Something must close the head of our ice screw: keep the crank on, back the drive collar against an outward pull, and give the palm a place to push. Zero is the drive collar's end face; heights run outward.

The tube is hardened steel, 16.5 mm outside and 14.5 mm inside. It has a groove from −0.3 to 1.2 mm with a 15.7 mm floor, and ends at 2.5 mm in a 45° mouth 15.8 mm wide. The drive collar is 19.6 mm outside. The crank's face lies level with zero; its hole is 19.75 mm round with four flats 18.05 mm across.

The collar pushes outward with up to 7.9 kN, mostly on one side. The palm pushes inward with 120 N, in a glove. Ice cores leave through the tube and mustn't catch. The part is fitted after the crank and never removed. Wet, −30 °C. Quantity: 10,000 a year.

A tongue in the tube's groove carries the pull without heat or a thread in the thin wall. To get it there, the ring is made about 1 mm wider and swaged in all round after fitting. That calls for steel that still gives: 42CrMo4 as sold, about 30 HRC, turned from tube and plated with ductile nickel.

The tongue is 1.1 mm wide and reaches 0.4 mm into the groove. It bears on 20 mm², so 7.9 kN gives about 390 MPa if spread evenly. The load is one-sided, so pull tests must confirm it, and the outside must be gauged after swaging.

Outside, the ring is 20.5 mm across. Its flat back face reaches 19.7 mm and overlaps the crank's flats by 0.8 mm a side. It is 3.5 mm long and stands 1 mm past the tube, with a 1 mm outer radius for the palm. Its 45° mouth carries on the tube's own cone, so nothing stands in a core's way.

The part in OpenSCAD (millimetres):

```openscad
// Rim ring. As swaged; before that it is wider all through, so that its tongue passes over the tube's end.

$fn = 96;

LENGTH = 190;
COLLAR_Z = 172.9;
JOURNAL_W = 3.6;
SPIGOT_D = 16.5;
GROOVE_D = 15.7;
HEAD_Z = COLLAR_Z + JOURNAL_W;
HEAD_L = 10;
RIM_Z = HEAD_Z + HEAD_L;
RIM_D = 20.5;
RIM_R = 1;
RIM_BACK_R = 0.4;
MOUTH_D = 17.8;
RIM_L = LENGTH - RIM_Z;
TONGUE_W = 1.1;  // its tongue lies in the tube's groove

outside = RIM_D / 2;
tongue = GROOVE_D / 2;
bore = SPIGOT_D / 2;
mouth = MOUTH_D / 2;

// points of a quarter circle, counterclockwise from the angle start
function quarter(centre, r, start) = let (n = $fn / 4)
    [for (i = [0 : n]) centre + r * [cos(start + 90 * i / n), sin(start + 90 * i / n)]];

module ring() {
    rotate_extrude()
        polygon(concat(
            [[tongue, 0]],
            quarter([outside - RIM_BACK_R, RIM_BACK_R], RIM_BACK_R, -90),
            quarter([outside - RIM_R, RIM_L - RIM_R], RIM_R, 0),
            [
                [mouth, RIM_L],
                [bore, RIM_L - mouth + bore],
                [bore, TONGUE_W],
                [tongue, TONGUE_W]
            ]
        ));
}

ring();
```
